Two of these carry the hinged lid over a mower's control panel, so 120,000 are needed a year. Take the 5 mm hinge pin as datum. The lid's mounting face lies 27 mm above it, with screws of 2.9 mm at 57 and 72 mm behind it. The lid opens by 85 degrees, and on the way the arm must pass round fixed edges that stand up to 25 mm above the pin and 24 mm behind it. At their lowest, 1 to 8 mm behind the pin, these edges come down to 6.5 mm above it. The bay below is 37 mm deep from the pin and ends 50 mm behind it; a hinge lug stands 6.3 mm to one side of the arm's middle plane. A fixed stop waits 16 to 20 mm below the pin, its face 1 to 2 mm behind the axis. Somebody may lean on the open lid with 20 N, 280 mm from the pin. Rain reaches the bay.

The arm has to start below the fixed edges and end above them, so it is a swan neck. Its neck is an arc about the pin, 42 to 47.5 mm in radius. As the lid opens, the arc follows its own path and clears the edges, which reach only 35 mm from the pin. It also stays inside the 50 mm bay.

Zinc die casting gives this shape in one shot and is stiff in a narrow part. The arm is 12 mm wide, which leaves 0.3 mm to the lug. Leaning on the lid puts 10 N on each arm, about 275 mm from the neck's root by the pin: 2,750 N mm on 12 x 5.5 mm is 45 MPa, low for zinc.

A 20 mm tail beyond the pin meets the stop at 85 degrees. The foot is 6 mm thick with two 3.3 mm holes, which a slide forms. The pin hole tapers from 5.4 to 5.2 mm, so the arm turns freely. Tumbling takes off the flash. Rain would raise white rust on bare zinc and tighten the pin hole, so the castings are passivated afterwards.

CAD program (CadQuery, mm):

```python
"""Lid arm. A swan neck about the hinge pin, drawn along z.

The pin's axis is the origin; with the lid shut, x points to the rear and y up.
lid_axis, lid_screws, lid_arm_y and lid_foot_z are places in the whole mower, where z is up."""

from math import cos, radians, sin, tan
import cadquery as cq


def polar(r, angle):
    return r * cos(radians(angle)), r * sin(radians(angle))


lid_axis = (-362, 227)
lid_arm_y = 20
lid_arm_w = 12
lid_pin = (5, 60)
lid_screws = [(-305, lid_arm_y), (-290, lid_arm_y)]
lid_foot_z = 254
lid_foot_t = 6
lid_tail = (20, 3)

foot, inner, outer, half, (tail, face) = lid_foot_z - lid_axis[1], 42, 47.5, lid_arm_w / 2, lid_tail


def drawn(*corners, draft=0.9):
    """A body across the arm's width over counterclockwise corners (x, y), narrowing upward by its draft."""
    up = cq.Vector(0, 0, 1)
    inset = lid_arm_w * tan(radians(draft))
    low = [cq.Vector(x, y, -half) for x, y in corners]
    inward = [up.cross((low[(k + 1) % len(low)] - low[k]).normalized()) for k in range(len(low))]
    high = []
    for k, corner in enumerate(low):
        a, b = inward[k - 1], inward[k]
        high.append(corner + (a + b) * (inset / (1 + a.dot(b))) + up * lid_arm_w)
    walls = [[low[k - 1], low[k], high[k], high[k - 1]] for k in range(len(low))]
    faces = [cq.Face.makeFromWires(cq.Wire.makePolygon(points, close=True)) for points in (low, *walls, high)]
    return cq.Workplane(obj=cq.Solid.makeSolid(cq.Shell.makeShell(faces)))


def rod(start, length, d, draft, way):
    """A round post or hole of diameter d at its start, narrowing by its draft."""
    r = d / 2
    return cq.Workplane(
        obj=cq.Solid.makeCone(r, r - length * tan(radians(draft)), length, cq.Vector(*start), cq.Vector(*way))
    )


neck = (
    cq.Workplane("XZ")
    .polyline([(inner, -half), (outer, -half), (outer - 0.19, half), (inner + 0.19, half)])
    .close()
    .revolve(360, (0, 0, 0), (0, 1, 0))
    .intersect(drawn((0, 0), polar(70, -49), (70, foot - 1), (0, foot - 1)))
)

plate = drawn((38, foot - lid_foot_t), (79, foot - lid_foot_t), (79, foot), (33, foot))
hub = rod((0, 0, -half), lid_arm_w, 10.6, 0.9, (0, 0, 1))
web = drawn(
    (-3, -3), polar(15, -74), polar(45, -50), polar(46, -48),
    polar(44, -37), polar(38, -43.6), polar(14, -52), (3, -2),
)
stop = drawn((0, -face), (0, 4), (-tail, -0.5), (-tail, -face))  # the tail stops the open lid

screws = (
    cq.Workplane("XZ", origin=(0, foot + 1, 0))
    .pushPoints([(x - lid_axis[0], 0) for x, y in lid_screws])
    .circle(3.3 / 2)
    .extrude(lid_foot_t + 2)
)
pin = rod((0, 0, lid_arm_w), 2 * lid_arm_w, lid_pin[0] + 0.5, 0.55, (0, 0, -1))

result = neck.union(plate).union(hub).union(web).union(stop).cut(screws).cut(pin)
```
